Two M10 rod ends, one right-hand on a crank and one left-hand on a lever, must be joined at 190 mm between ball centres to swing the arms of a noodle machine. Each rod end has a female thread 20 mm deep that opens 43 mm from its ball's centre, and is secured by a lock nut 5 mm thick. The load alternates at about 600 N, 150 times a minute, and a technician must be able to fine-tune the length in place to centre the swing; we build 500 a year.

The rod ends have opposite hands, so a rod threaded to match works as a turnbuckle: one turn changes the length by 2 × 1.5 = 3 mm. A 4 mm cross hole in the middle takes a bar to turn it.

I turn it from 303 bar, 134 mm long, which puts 15 mm of thread into each rod end. Each thread is 26 mm long: 15 mm engaged, 5 mm for the lock nut and 6 mm for adjustment.

The body stays 12 mm thick. Behind each thread a 7.6 mm relief lets the threading tool run out. That is the weakest section, at 600 N / 45 mm² = 13 MPa, so the load settles nothing and the thread size sets the diameter.

CAD program (OpenSCAD, mm):

```openscad
// Tie rod. M10 right-hand at +z and left-hand at -z; a bar in the cross hole turns it to centre the swing.

$fn = 96;
eps = 0.01;

ROD_END_H = 43;  // ball's centre to the end of the shank
ROD_L = 190;
ROD_END_IN = 15;
TIE_D = 12;
TIE_THREAD_L = 26;
TIE_RELIEF = [7.6, 3];
TIE_BAR_HOLE = 4;
TIE_L = ROD_L - 2 * (ROD_END_H - ROD_END_IN);

end = TIE_L / 2;
neck = TIE_L / 2 - TIE_THREAD_L;

module half_profile() {
    polygon([
        [0, 0],
        [TIE_D / 2, 0],
        [TIE_D / 2, neck - TIE_RELIEF[1]],
        [TIE_RELIEF[0] / 2, neck - TIE_RELIEF[1]],
        [TIE_RELIEF[0] / 2, neck],
        [5, neck],
        [5, end - 1],
        [4, end],
        [0, end]
    ]);
}

module rod() {
    difference() {
        rotate_extrude()
            union() {
                half_profile();
                mirror([0, 1]) half_profile();
            }
        rotate([0, 90, 0])
            cylinder(d = TIE_BAR_HOLE, h = TIE_D + 2 * eps, center = true);
    }
}

rod();
```
